- Needed: 200 a year, for a bench welding machine with a gantry.
- Job: the gantry's upper cross member. A column that carries the pressing head hangs from its middle.
- Datum: the beam's left end and its underside.
- Two posts stand under it, centred at 60 and 740 mm. Both are 40 mm square slotted profile with 8 mm slots.
- The hanging column is 80 mm wide and 40 mm deep, of the same profile series, centred at 400 mm.
- Load at 400 mm: 78 N upward in every weld, 600 N upward if the drive stalls. A rail braces the column lower down, so its tilting also pushes the beam back, with 54 N in a weld and 420 N at a stall.
- Movement in a weld: under 0.2 mm at the middle.
- Room: 850 mm long at most.
- Indoors, in sight of the operator.

Posts and column are already 40 mm slotted profile, so the beam is the same: 6063-T6, 40 x 40 mm with 8 mm slots, sawn to 800 mm and anodised. Stock corner brackets then hold every joint through the slots, and nothing has to be drilled. The joints can also be slid into line before they are tightened.

The section has a second moment of area of about 95,000 mm⁴. Taken as simply supported on posts 680 mm apart, the beam moves 78 x 680³ / (48 x 70,000 x 95,000) = 0.08 mm up in a weld, and 0.05 mm back. At a stall the stress is (600 + 420) x 680 / 4 / 4,750 = 37 MPa.

The ends run 40 mm past the posts' outer faces. The 6.8 mm core hole at each end takes a press-in cap.

The part in CadQuery (millimetres):

```python
"""Top beam, drawn standing on its left end: z runs along it, the origin is on its centre line, and its underside is at y = -20."""

import cadquery as cq

PROFILE, PROFILE_R, PROFILE_WALL, CORE_D = 40, 3, 2, 6.8
SLOT_W, SLOT_LIP, SLOT_ROOM, SLOT_SHOULDER, SLOT_DEPTH, SLOT_FLOOR = 8.2, 3, 20.4, 7.8, 12.3, 11.4
BEAM_L = 800


def both_halves(points):
    return [*points, *((-x, y) for x, y in reversed(points))]


def profile(length):
    half = PROFILE / 2
    slot = both_halves([(SLOT_W / 2, 1), (SLOT_W / 2, -SLOT_LIP), (SLOT_ROOM / 2, -SLOT_LIP), (SLOT_ROOM / 2, -SLOT_SHOULDER),
                        (SLOT_FLOOR / 2, -SLOT_DEPTH)])
    void = half - 2 * PROFILE_WALL - SLOT_ROOM / 2
    inset = PROFILE_WALL + void / 2
    pitch = PROFILE - 2 * inset

    bar = (
        cq.Workplane("XY")
        .rect(PROFILE, PROFILE)
        .extrude(length)
        .edges("|Z")
        .fillet(PROFILE_R)
    )
    core = cq.Workplane("XY").circle(CORE_D / 2).extrude(length)
    voids = (
        cq.Workplane("XY")
        .rarray(pitch, pitch, 2, 2)
        .rect(void, void)
        .extrude(length)
        .edges("|Z")
        .fillet(1)
    )
    bar = bar.cut(core).cut(voids)

    mouth = cq.Workplane("XY").polyline([(x, half + y) for x, y in slot]).close().extrude(length)
    for angle in (0, 90, 180, 270):
        bar = bar.cut(mouth.rotate((0, 0, 0), (0, 0, 1), angle))
    return bar


def make_top_beam():
    return profile(BEAM_L)


result = make_top_beam()
```
